Under each of a laser cutter's six cutting zones, scrap and slag must be led into a drawer. Design the piece that does it; 600 a year.

Heights are from the floor, the rest from the zone's middle. The zone is boxed in by cross plates 1,059 mm apart and side walls 2,940 apart, whose undersides are 150 high. The drawer runs the full width below: 326 wide inside, top edge at 142.

A fume duct 400 wide crosses the zone from cross plate to cross plate, its underside at 170. A damper 415 wide slides 250 along it, with skirts down to 184. The roof over the duct drops scrap about 250 each side of the middle, and its edges hang down to 372.

The pallet chains' guides pass over the zone 1,425 to 1,440 out, their undersides at 394. Expect hot slag, falling offcuts and some of the spread laser beam.

A flat floor with two slopes does this with two bends, so it is laser-cut and folded from 4 mm S235 and welded between the side walls.

The slopes rise at 30° from the floor to the cross plates and end 369 high, 25 under the chain guides and 3 under the roof's edges. At 35° they would reach 414 and foul both. Whether all slag slides at 30° is to be tested.

Two mouths, each 290 x 1,195, open over the drawer, with 18 to spare inside each of its walls. They begin 245 from the middle, so scrap off the roof's edge can fall straight in. Their long edges lie 12 from the bends, too near for the die about 32 wide in which 4 mm sheet is folded, so the mouths are plasma-cut after folding.

Both slopes are cut away 430 wide for the duct and the damper's travel, which leaves the damper 7.5 a side. The cut starts 25 up the slope, where the sheet is still 4 under the duct. The floor between the mouths stays whole and keeps the hopper in one piece.

CAD program (CadQuery, mm):

```python
"""Hopper. One to a zone; its slopes are notched for the duct and the damper. z = 0 is its underside, 150 over the floor."""

import math
import cadquery as cq

BED_IN = 1470
ZONE_PITCH = 1075
CROSS_T = 16
DUCT_W = 400
SIDES = (-1, 1)  # near, far

HOPPER_SLOPE, HOPPER_T, HOPPER_MOUTH, HOPPER_Y = 30, 4, 290, (DUCT_W / 2 + 15, BED_IN)

half, floor, width = (ZONE_PITCH - CROSS_T) / 2, HOPPER_MOUTH / 2 + 12, HOPPER_Y[1] - HOPPER_Y[0]
slope = math.radians(HOPPER_SLOPE)
rise = (half - floor) * math.tan(slope)

# Corners of the sheet's section: underside, then upper side
inner_floor = floor - HOPPER_T * math.tan(slope / 2)
inner_half = half - HOPPER_T * math.sin(slope)
inner_rise = rise + HOPPER_T * math.cos(slope)
outline = [
    (-half, rise),
    (-floor, 0),
    (floor, 0),
    (half, rise),
    (inner_half, inner_rise),
    (inner_floor, HOPPER_T),
    (-inner_floor, HOPPER_T),
    (-inner_half, inner_rise),
]

# Bent sheet, with an inner bend radius equal to its thickness
hopper = cq.Workplane("XZ").polyline(outline).close().extrude(BED_IN, both=True)
hopper = hopper.edges("|Y").edges(">>Z[1]").fillet(HOPPER_T)
hopper = hopper.edges("|Y").edges("<Z").fillet(2 * HOPPER_T)

# Mouths in the floor
mouths = (
    cq.Workplane("XY")
    .pushPoints([(0, side * sum(HOPPER_Y) / 2) for side in SIDES])
    .rect(HOPPER_MOUTH, width - 60)
    .extrude(HOPPER_T)
    .edges("|Z")
    .fillet(10)
)

# Notches in the slopes
notch = (
    cq.Workplane("XY")
    .box(half, 2 * HOPPER_Y[0], 4 * HOPPER_T, centered=(False, True, True))
    .translate((25, 0, 0))
    .rotate((0, 0, 0), (0, 1, 0), -HOPPER_SLOPE)
    .translate((floor, 0, 0))
)

result = hopper.cut(mouths).cut(notch).cut(notch.mirror("YZ"))
```
